The owner sets rebound damping with a knob on top of the shock absorber. This part takes the knob's turn down to the metering needle, which moves along the axis while the knob stays at its height.

Datum: the inner floor of the adjuster's cap, which rests on the piston rod's tip. Upward, the cap has a 4.1 mm bore, 5.1 long. Above it sits the aluminium knob, with a hexagon hole 3 across flats and 3.5 deep; its underside should run just clear of the cap. Downward, the rod is bored 7.2, and a retainer blocks the bore at 14.5. The needle ends in a hexagon, 3 across flats and 5 long, whose top moves between 9.0 and 10.5 below the datum.

Only finger torque acts, and no oil reaches here, though damp may. The part must stay in the cap when the cap is unscrewed. 1,200 a year.

The turn has to pass but the lift must not, so the lower end is a sliding hexagon socket. It is 3.1 across flats and 5 deep, and the spindle ends 13.5 below the datum, 1 mm short of the retainer. The needle stays 3 mm engaged when lowest and 4.5 when highest.

The body round the socket is 5.8 mm across. That leaves about 1.1 mm of wall at the hexagon's corners and turns freely in the 7.2 bore. Its upper end is also the collar that keeps the spindle in the cap, 0.1 below the floor.

A 4 mm journal, 5.35 long, runs through the cap and holds the knob 0.15 clear of it. On top is a hexagon 3.08 across flats, which presses into the knob's 3.00 and drives it without a screw.

I use stainless 420, which doesn't rust in the damp: turned, the outer hexagon milled and the socket broached.

CAD program (OpenSCAD, mm):

```openscad
// Clicker spindle. The knob is pressed on its hexagon; the rebound needle's hexagon slides in its socket.
// z = 0 lies 8 mm below the cap's inner floor, and z points up to the knob.

$fn = 96;

SLIP = 0.1; // play of a slip fit
TIGHT = 0.04; // interference of a press fit, on each flat
TIP_IN = 8;
KNOB_H = 8.5;
KNOB_GAP = 1.25;
KEY_AF = 3;
// the outer hexagon; its corners are cut back to clear those of the knob's hole
KEY_D = 3.4;
KEY_L = 3.5;
KEY_LEAD = 0.3;
HEX_H = 7;
KNOB_FLOOR = HEX_H + KNOB_GAP + KNOB_H - KEY_L;
SPINDLE_D = 5.8;
SPINDLE_CHAMFER = 0.3;
JOURNAL_D = 4;
SPINDLE_END = -5.5;
DRIVE_L = 5;
collar = TIP_IN - SLIP;
eps = 0.01;

// A hexagonal prism, af across flats, upwards from z.
module hexagon(af, z, h) {
    translate([0, 0, z])
        cylinder(d = af / cos(30), h = h, $fn = 6);
}

// The waste of a hole upwards from z, with a 118 degree point.
module drill(z, d, depth) {
    r = d / 2;
    rotate_extrude()
        polygon([
            [0, z - eps],
            [r, z - eps],
            [r, z + depth],
            [0, z + depth + r / tan(59)]
        ]);
}

module key() {
    r = KEY_D / 2;
    top = KNOB_FLOOR + KEY_L;
    intersection() {
        rotate_extrude()
            polygon([
                [0, KNOB_FLOOR - eps],
                [r, KNOB_FLOOR - eps],
                [r, top - KEY_LEAD],
                [r - KEY_LEAD, top],
                [0, top]
            ]);
        hexagon(KEY_AF + 2 * TIGHT, KNOB_FLOOR - eps, KEY_L + 2 * eps);
    }
}

module body() {
    r = SPINDLE_D / 2;
    rotate_extrude()
        polygon([
            [0, SPINDLE_END],
            [r - SPINDLE_CHAMFER, SPINDLE_END],
            [r, SPINDLE_END + SPINDLE_CHAMFER],
            [r, collar],
            [JOURNAL_D / 2, collar],
            [JOURNAL_D / 2, KNOB_FLOOR],
            [0, KNOB_FLOOR]
        ]);
}

module spindle() {
    difference() {
        union() {
            body();
            key();
        }
        drill(SPINDLE_END, KEY_AF + 2 * SLIP, DRIVE_L + 1);
        hexagon(KEY_AF + SLIP, SPINDLE_END - eps, DRIVE_L + eps);
    }
}

spindle();
```
